The hollow spindle of a small welding turntable runs in two sealed 6011 ball bearings (55 × 90 × 18 mm). This part holds them in the machine's top plate. Heights are from the plate's faced upper surface.

- Plate: 5.85 mm thick, 100 mm hole, four 6.6 mm holes on a 112 mm circle. M6 screws come up from below.
- Bearings: the upper one from −9 to +9 mm, the lower one from −59 to −41 mm. A nut on the spindle draws their inner rings together over a 32 mm spacer.
- A gear turns above, from +13 mm up.
- Beside it, a 24 mm pinion hub turns 78.75 mm from the spindle axis.
- Below the plate, a gearbox stands 51.75 mm from the spindle axis.
- Upper bearing load: 2.1 kN radial.
- 300 needed yearly.

The gearbox leaves 51.75 mm of radius below the plate, and the bearings already take 45 of it. A 98 mm body gives 4 mm of wall and 2.75 mm of air. The ring spreads 2.1 kN over 90 × 18 mm, or 1.3 MPa, so 6061 aluminium is strong enough and saves mass that has to be tilted.

It is turned from heavy tube. Both bearing seats are 89.98 mm, a light press fit. Between them an 83 mm shoulder, 32 mm long, matches the spacer, so each outer ring lies against it when the nut draws the bearings together.

The flange sits on top of the plate, 124 mm across and 9 mm thick. That keeps it 4 mm below the gear and 4.75 mm from the pinion hub. It is tapped M6 right through, since the screws come from below. A short 100 mm pilot just under the flange centres the part in the plate. Below it the body is 2 mm smaller and drops in easily.

The part in OpenSCAD (millimetres):

```openscad
/*
Spindle housing. Each bearing lies against the middle shoulder; the locknut draws both onto it.

z = 0 lies 39.5 below the plate's faced upper surface, which is at HOUSING_SEAT.
*/

$fn = 192;
eps = 0.01;

CRADLE_TOP = 40;
DECK_T = 6.35;
DECK_UNDER = CRADLE_TOP - DECK_T;
FACING = 0.5;
HOUSING_SEAT = CRADLE_TOP - FACING;
BEARING_OD = 90;
BEARING_W = 18;
BEARING_SPAN = 50;
HOUSING_D = 100;
HOUSING_BODY = 98;
HOUSING_FLANGE = 124;
HOUSING_FLANGE_T = 9;
HOUSING_CIRCLE = 112;
HOUSING_SHOULDER = 83;
HOUSING_TOP = HOUSING_SEAT + HOUSING_FLANGE_T;
UPPER_BEARING = HOUSING_TOP - BEARING_W;
LOWER_BEARING = UPPER_BEARING - BEARING_SPAN;
PINION_ANGLE = 169;
GEARHEAD_TURN = PINION_ANGLE - 180;

module circle_of(d, count, start = 45) {
    for (k = [0 : count - 1])
        rotate([0, 0, start + k * 360 / count])
            translate([d / 2, 0, 0])
                children();
}

function toward(from, to, distance) = from + (to - from) / norm(to - from) * distance;

// The half section of a round piece about z. Corners are [diameter, z], or [diameter, z, chamfer].
module half_section(corners) {
    n = len(corners);
    spots = [for (c = corners) [c[0] / 2, c[1]]];
    polygon([
        for (k = [0 : n - 1])
            each len(corners[k]) == 3
                ? [for (other = [spots[(k + n - 1) % n], spots[(k + 1) % n]])
                    toward(spots[k], other, corners[k][2])]
                : [spots[k]]
    ]);
}

HOUSING_BORE = BEARING_OD - 0.02;  // N7

pilot = HOUSING_D - 0.03;
shoulder = LOWER_BEARING + BEARING_W;

module housing() {
    difference() {
        rotate_extrude()
            half_section([
                [HOUSING_BORE, LOWER_BEARING, 0.8],
                [HOUSING_BODY, LOWER_BEARING, 1],
                [HOUSING_BODY, DECK_UNDER - 3],
                [pilot, DECK_UNDER - 1],
                [pilot, HOUSING_SEAT],
                [HOUSING_FLANGE, HOUSING_SEAT, 0.4],
                [HOUSING_FLANGE, HOUSING_TOP, 0.4],
                [HOUSING_BORE, HOUSING_TOP, 0.8],
                [HOUSING_BORE, UPPER_BEARING],
                [HOUSING_SHOULDER, UPPER_BEARING],
                [HOUSING_SHOULDER, shoulder],
                [HOUSING_BORE, shoulder]
            ]);
        circle_of(HOUSING_CIRCLE, 4, 45 + GEARHEAD_TURN)
            translate([0, 0, HOUSING_SEAT - eps])
                cylinder(h = HOUSING_FLANGE_T + 2 * eps, r = 6 / 2);
    }
}

housing();
```
